Under a rinse tank hangs the air cylinder of its dump valve, held by a pair of posts under the tank's PVDF floor. Taking the floor's underside and the valve's axis as datum, the top of the cylinder's foot lies 168 mm down; the foot is 80 x 250, and its M10 x 25 plastic screws come up from below at 105 to each side, with 5 mm of foot under their heads. A plug of 138 diameter moves 50 mm up and down between the posts. Shutting it pushes the cylinder down with 1.1 kN, and rinse water with traces of hydrofluoric acid pours over everything. 24 posts are needed a year.

Each post is a tension rod: it hangs from a weld and holds half of 1.1 kN. It must weld to the plastic tank and survive dilute acid, so I take PVDF rod, faced to 168 on the lathe and tapped in the same chucking.

The diameter is 30. That leaves 105 − 15 − 69 = 21 mm to the plug, and stays on the foot, which ends 20 mm beyond the post's centre. Round the M10 thread 628 mm² remain, so 550 N makes 0.9 MPa.

The thread is 26 deep. The screw reaches 20 mm into it, twice its diameter, because plastic threads need length. Both ends are faced square: the lower one seats the foot, and equal lengths keep the cylinder in line with its valve seat.

The model, in OpenSCAD:

```openscad
// Dump post. Origin: the middle of its lower end, which seats on the cylinder's foot,
// 168 below the floor's underside and 105 from the valve's axis; z points up to the weld.

$fn = 96;

THREAD_PITCH = 1.5;  // M10

SHEET = 10;
CHEEK_Z = [-145, -83];
DIP_Z = 735;
TANK_Z = [DIP_Z + CHEEK_Z[0], 905];
TANK_FLOOR_Z = [TANK_Z[0] - SHEET, TANK_Z[0]];
DUMP_CYLINDER_Z = [412, 507];
DUMP_GRIP = 5;
DUMP_POST_SCREW_D = 10;
DUMP_POST_SCREW_LENGTH = 25;

module rod(d, length) {
    cylinder(d = d, h = length);
}

// Threads at the major diameter.
module tapped(d, length) {
    rod(d, length + ceil(3.5 * THREAD_PITCH));
}

difference() {
    rod(30, TANK_FLOOR_Z[0] - DUMP_CYLINDER_Z[0]);
    translate([0, 0, -DUMP_GRIP])
        tapped(DUMP_POST_SCREW_D, DUMP_POST_SCREW_LENGTH);
}
```
